Please design the ring that closes a bearing housing at the top of a robot's column and holds the housing down.

Measure from the housing's top face, on the bearing's axis. The housing is 104 mm across and 19 mm high. Six M3 threads in the column below are reached through its holes, on a 90 mm circle. The ball bearing's outer ring is 80 mm outside and 60 mm inside. It lies flush with the top face and must be free to slide 1.5 mm up, because another bearing fixes the shaft endwise; it must not come out.

A hub turns above: its flat underside is 4 mm up, and its central lip is 57 mm across. The ring sees only the screws' clamping force and light pushes from the bearing. Clean-room air. One per robot, 200 robots a year.

The ring must press on the housing but never on the bearing, so its underside is stepped. The outer part lies flat on the housing. Inside 81 mm the underside is relieved by 1.5 mm, which is the float that the bearing needs. The remaining lip is 1.5 mm thick and reaches in to 74 mm, so it covers the outer ring by 3 mm and stays well clear of the hub's 57 mm lip.

At 3 mm thick it leaves 1 mm under the turning hub. Screw heads can't stand proud there, so the six M3 holes are countersunk. The outside is 102 mm, just within the housing's rim.

It is turned from 6061 tube, then countersunk and anodised.

The part in CadQuery (millimetres):

```python
"""Clamp ring."""

import cadquery as cq

CLEAR = {2.5: 2.9, 3: 3.4, 4: 4.5, 5: 5.5, 6: 6.6, 8: 9}
SINK = 2.24  # head of ISO 10642, in diameters
BREAK = 0.3  # lead-in on turned edges
B6010 = (50, 59.6, 80, 16)
COLUMN_CIRCLE = 90
HEAD_D = 104
CLAMP_RING_T = 3
TURN_FLOAT = 1.5  # the bearing's outer ring may slide up this much; another bearing fixes the shaft endwise


def make_clamp_ring():
    """Clamps the head on the column, and closes the bearing's seat clear of its outer ring"""
    seat, bore = (B6010[2] + 1) / 2, (B6010[2] - 6) / 2
    rim = (HEAD_D - 2) / 2
    return (
        cq.Workplane("XZ")
        .polyline([
            (seat, BREAK),
            (seat + BREAK, 0),
            (rim - BREAK, 0),
            (rim, BREAK),
            (rim, CLAMP_RING_T - BREAK),
            (rim - BREAK, CLAMP_RING_T),
            (bore + BREAK, CLAMP_RING_T),
            (bore, CLAMP_RING_T - BREAK),
            (bore, TURN_FLOAT + BREAK),
            (bore + BREAK, TURN_FLOAT),
            (seat, TURN_FLOAT),
        ])
        .close()
        .revolve(360, (0, 0, 0), (0, 1, 0))
        .faces(">Z")
        .workplane(origin=(0, 0, 0))
        .polarArray(COLUMN_CIRCLE / 2, 0, 360, 6)
        .cskHole(CLEAR[3], SINK * 3, 90)  # for ISO 10642 heads
    )


result = make_clamp_ring()
```
